The plastic nose block of a robotic mower carries its camera and charging contacts. It needs a guard that also closes its open back. Heights are from the ground, x from the centre line, depth forward from the block's back face.

- The block is 96 mm wide, from 80 to 176 mm high. Its contacts reach 31 mm forward.
- Bosses on the body end 3 mm behind the block's back.
- M4 screws pass at x ±20, heights 169 and 138, and at x ±39, height 100. Leads pass through a 12 mm port at x 0, height 152.
- Stumps and stones on the centre line, 40 mm or wider and taller than 60 mm, must strike the guard before the contacts. Bumps of 45 mm must pass beneath.
- The wheels can push with 270 N, taken 55 mm above the ground.
- Moving parts start 54 mm either side of the centre line.
- Wet grass and stones; 2,000 a year.

One bent sheet does both jobs. Its 3 mm thickness fills the space between block and bosses, so the screws clamp metal. The back plate is 96 mm wide, bends forward under the block as a chin, then turns down into two fingers.

The fingers' front lies 36.5 mm forward, 5.5 mm ahead of the contacts, and their ends are 51 mm above the ground. They are 10 mm wide with 24 mm between them, so a 40 mm stump meets both.

At 270 N, each finger bends with 135 N × 20 mm = 2.7 N·m. Its 10 × 3 mm section then sees 180 MPa, half the yield of S355. Mild steel would have less in hand, and a harder blow still bends a finger rather than breaking it.

Laser cutting and two bends of 3 mm inner radius need no tool of their own. Rounded finger ends hold the powder coat, which keeps off rust.

CAD program (CadQuery, mm):

```python
"""Nose guard. -y is forward, z = 0 is the ground, and the block's back face lies at y = -447."""

import cadquery as cq

SIDES = (1, -1)  # left, right
NOSE_BACK = -447
NOSE_FACE = -467
NOSE_W = 96
NOSE_Z = (80, 176)
NOSE_TOP_SCREWS, NOSE_LOW_SCREWS = [(s * 20, 169) for s in SIDES], [(s * 39, 100) for s in SIDES]
GUARD_SCREWS, NOSE_PORT, NOSE_PORT_Z = [(s * 20, 138) for s in SIDES], 12, 152
GUARD_T, FINGER_X, FINGER_W, FINGER_Y, FINGER_Z = 3, 17, 10, -482, 51

NOSE = cq.Workplane("XZ", origin=(0, NOSE_BACK, 0))  # the block's own z points forward from its back

GUARD_HALF, CHIN_Y, CHIN_Z, FINGER_ROOT, FINGER_R = NOSE_W / 2, NOSE_FACE + 3, NOSE_Z[0] - 5, FINGER_Y + 6, FINGER_W / 2 - 0.5
GUARD_HOLES = [(4.5, NOSE_TOP_SCREWS + GUARD_SCREWS + NOSE_LOW_SCREWS), (NOSE_PORT, [(0, NOSE_PORT_Z)])]


def make_nose_guard():
    """Closes the nose block's back, juts out under it as a chin, and ends in two fingers."""
    back = NOSE_BACK + GUARD_T
    front, inside = FINGER_Y - GUARD_T / 2, FINGER_Y + GUARD_T / 2
    top, under = CHIN_Z + GUARD_T / 2, CHIN_Z - GUARD_T / 2
    near = cq.selectors.NearestToPointSelector

    guard = (
        cq.Workplane("YZ")
        .polyline([
            (NOSE_BACK, NOSE_Z[1]), (NOSE_BACK, top), (front, top), (front, FINGER_Z),
            (inside, FINGER_Z), (inside, under), (back, under), (back, NOSE_Z[1]),
        ])
        .close()
        .extrude(GUARD_HALF, both=True)
    )
    # square bends: the inner corners, then the outer ones
    guard = guard.edges("|X").edges(near((0, NOSE_BACK, top)) + near((0, inside, under))).fillet(GUARD_T)
    guard = guard.edges("|X").edges(near((0, back, under)) + near((0, front, top))).fillet(2 * GUARD_T)

    # the chin narrows to the fingers, with a gap between them
    for s in SIDES:
        outline = [
            (GUARD_HALF, CHIN_Y),
            (FINGER_X + FINGER_W / 2, FINGER_ROOT),
            (FINGER_X + FINGER_W / 2, FINGER_Y - 9),
            (60, FINGER_Y - 9),
            (60, CHIN_Y),
        ]
        guard = guard.cut(cq.Workplane("XY").polyline([(s * x, y) for x, y in outline]).close().extrude(NOSE_Z[0]))
    guard = guard.cut(
        cq.Workplane("XY").center(0, FINGER_ROOT - 8).rect(2 * FINGER_X - FINGER_W, 16).extrude(NOSE_Z[0])
    )
    guard = guard.edges("|Y").edges("<Z").fillet(FINGER_R)

    for d, places in GUARD_HOLES:
        guard = guard.copyWorkplane(NOSE).pushPoints(places).hole(d, GUARD_T)
    return guard


result = make_nose_guard()
```
